An air cylinder swings the head of a press through a link, and this part joins the cylinder's rod, the link and the carriage of a miniature rail while it travels 213 mm to and fro. From the rod's axis, the 34.6 mm long carriage's mounting face is 18 mm to the front, with four M3 threads 3.5 mm deep, 15 mm apart along the travel and 20 mm apart in height; the rod ends in an M10 x 1.25 thread, and the link turns on an 8 mm shoulder screw with 11 mm of M6 thread straight above the axis, its underside 20 mm up with a 1 mm bush flange below. At 8 bar the rod pushes with 393 N, the link pulls 23 mm above the axis and up to 10° askew, and a cover stands 31 mm behind the axis; 150 a year, in dry workshop air.

Three connections at right angles call for a solid block, so this is 6061 aluminium, 30 x 27 x 33 mm, milled, drilled and tapped from three sides.

The M10 x 1.25 thread runs right through along the travel. Four 3.4 mm holes cross above and below it. The block is 27 mm deep, so M3 x 30 screws enter the carriage by 3 mm and do not bottom in its 3.5 mm threads.

The top is 19 mm above the rod's axis, which leaves just the bush's flange under the link. The M6 thread goes down from there into the rod's bore; the screw's 11 mm thread ends 3 mm above that bore and cannot touch the rod.

Because the link pulls above the rod, the block wants to turn on the carriage with 393 N x 23 mm = 9 N m. Over four screws 12.5 mm from their centre that is 181 N each. At 30 mm long, the block stays within the carriage's length.

The model, in FreeCAD:

```python
"""Slider."""

import FreeCAD as App
import Part
from FreeCAD import Vector

PLATE_T = 5
BEAM_Y = 112
BEAM_BACK = BEAM_Y + PLATE_T
SWING_Y = 155
SWING_Z = 356
LINK_Z = 376
SLIDER_L, SLIDER_DEEP = 30, 27
GUIDE_T = 8
RAIL_SEAT = (13, 1)
RAIL_Y = BEAM_BACK + GUIDE_T - RAIL_SEAT[1]
BLOCK_H, BLOCK_HOLES = 13, [(x, z) for x in (-7.5, 7.5) for z in (-10, 10)]

seat = RAIL_Y + BLOCK_H - SWING_Y
top = LINK_Z - 1 - SWING_Z

slider = Part.makeBox(SLIDER_L, SLIDER_DEEP, top + 14, Vector(-SLIDER_L / 2, seat, -14))
holes = [
    Part.makeCylinder(10 / 2, SLIDER_L + 2, Vector(-SLIDER_L / 2 - 1, 0, 0), Vector(1, 0, 0)),  # M10 x 1.25
    Part.makeCylinder(6 / 2, top + 1),  # M6
]
for x, z in BLOCK_HOLES:
    holes.append(Part.makeCylinder(3.4 / 2, SLIDER_DEEP + 2, Vector(x, seat - 1, z), Vector(0, 1, 0)))

result = slider.cut(holes).removeSplitter()
Part.show(result)
```
